- Holds the fixed end of an upright drag chain on a picker's moving carriage and keeps its lowest links straight.
- Datum: the chain's foot z = 0, its centreline x = 0, its closed outer face y = 0, with y running toward the arm.
- Chain: 42 mm wide, 22 mm thick. The end link has M4 threads in its outer face at x = ±7, z = 14 and 27. The first six links, 228 mm, don't bend.
- Bracket: a flat flange at x = 26 with clearance holes for M4 at y = 14, z = -31 and 19. Its screws come from outside, and the far side can't be reached with a spanner.
- Four tubes and leads enter from below and need tying just under the chain.
- Load: the chain's own weight, shaken at each stop.
- 400 a year.

The chain needs a back to screw to and two sides to stop it from swaying. A plain folded channel does both, laser-cut from 1.5 mm DC01 and bent twice.

It is 52 mm wide outside, so 49 mm inside, which leaves 3.5 mm on each side of the chain. The sides are 26 mm deep and cover the chain's 22 mm. At 198 mm long it starts 47 mm below the chain's foot and steadies the first 151 mm above it.

Two cross slots, 32 x 4.5 mm, cut the back. They take the chain's screws and let it shift sideways until it runs true. Two shorter slots for the bundle's tie lie side by side 7 mm under the foot, each 10 mm wide and 5.5 mm high, with 12 mm of sheet between them for the tie to go round. A third long slot can't hold a tie there. No sheet bridges it, so a narrow tie looped round the upright tubes pulls straight back out, and a 4.8 mm tie doesn't go into its 4.5 mm.

Sheet this thin can't hold an M4 thread, and nobody can reach a loose nut inside. One side therefore has two 5.4 mm holes for clinch nuts. The upper nut sits beside the end link and stands 2 mm into the gap there. An M4 x 8 screw through the bracket's 4 mm flange reaches 2.5 mm in, so 1 mm of the 3.5 mm is left at that spot.

CAD program (CadQuery, mm):

```python
"""Chain channel. The brief's datum lies at x = 51, y = -102, z = 168 here; the axes run the same way."""

import math
import cadquery as cq

CLEAR = {3: 3.4, 4: 4.5, 5: 5.5, 6: 6.6, 8: 9, 10: 11, 12: 13.5, 16: 17.5}
CLINCH_HOLE = 5.4
LINK = 38
LINK_H = 22
CHAIN_X = 51
CHAIN_BACK_Y = 32
CHAIN_TOP = 738
FRONT_LINKS = 15
BEND_LINKS = 5
BEND = 180 / BEND_LINKS
CHAIN_FRONT_Y = CHAIN_BACK_Y - LINK / math.sin(math.radians(BEND / 2))
LINK_HOLES = [(x, z) for x in (-7, 7) for z in (14, 27)]
CHAIN_FOOT = CHAIN_TOP - FRONT_LINKS * LINK
CHANNEL_W, CHANNEL_D, CHANNEL_T, CHANNEL_Z, CHANNEL_SLOT, CHANNEL_TIE_Z = 52, 26, 1.5, (121, 319), 32, 161
CHANNEL_TIE_SLOT, CHANNEL_TIE_WEB = (10, 5.5), 12  # a 4.8 mm tie goes round the web between two slots
CHANNEL_Y = CHAIN_FRONT_Y - LINK_H / 2 - CHANNEL_T
CHANNEL_SCREWS = [(-88, z) for z in (137, 187)]


def both(width, middle=0):
    return middle - width / 2, middle + width / 2


(left, right), (low, high) = both(CHANNEL_W, CHAIN_X), CHANNEL_Z

# The bent sheet: outside radius 2 t, inside radius t, free corners rounded
inside = (
    cq.Workplane("XY", origin=(CHAIN_X, CHANNEL_Y + CHANNEL_T, low))
    .box(right - left - 2 * CHANNEL_T, CHANNEL_D, high - low, centered=(True, False, False))
    .edges("|Z and <Y")
    .fillet(CHANNEL_T)
)
channel = (
    cq.Workplane("XY", origin=(CHAIN_X, CHANNEL_Y, low))
    .box(right - left, CHANNEL_D, high - low, centered=(True, False, False))
    .edges("|Z and <Y")
    .fillet(2 * CHANNEL_T)
    .edges("|X and >Y")
    .fillet(4)
    .cut(inside)
)

# Slots for the chain's end link and for the cable tie
front = cq.Workplane("XZ", origin=(0, CHANNEL_Y, 0))
link_slots = (
    front.pushPoints([(CHAIN_X, CHAIN_FOOT + z) for _, z in LINK_HOLES[:2]])
    .slot2D(CHANNEL_SLOT, CLEAR[4])
    .extrude(-CHANNEL_T)
)
tie_slots = (
    front.pushPoints([(x, CHANNEL_TIE_Z) for x in both(CHANNEL_TIE_WEB + CHANNEL_TIE_SLOT[0], CHAIN_X)])
    .slot2D(*CHANNEL_TIE_SLOT)
    .extrude(-CHANNEL_T)
)

# Clinch holes in the right wall
clinch_holes = (
    cq.Workplane("YZ", origin=(right, 0, 0))
    .pushPoints(CHANNEL_SCREWS)
    .circle(CLINCH_HOLE / 2)
    .extrude(-CHANNEL_T)
)

result = channel.cut(link_slots).cut(tie_slots).cut(clinch_holes)
```
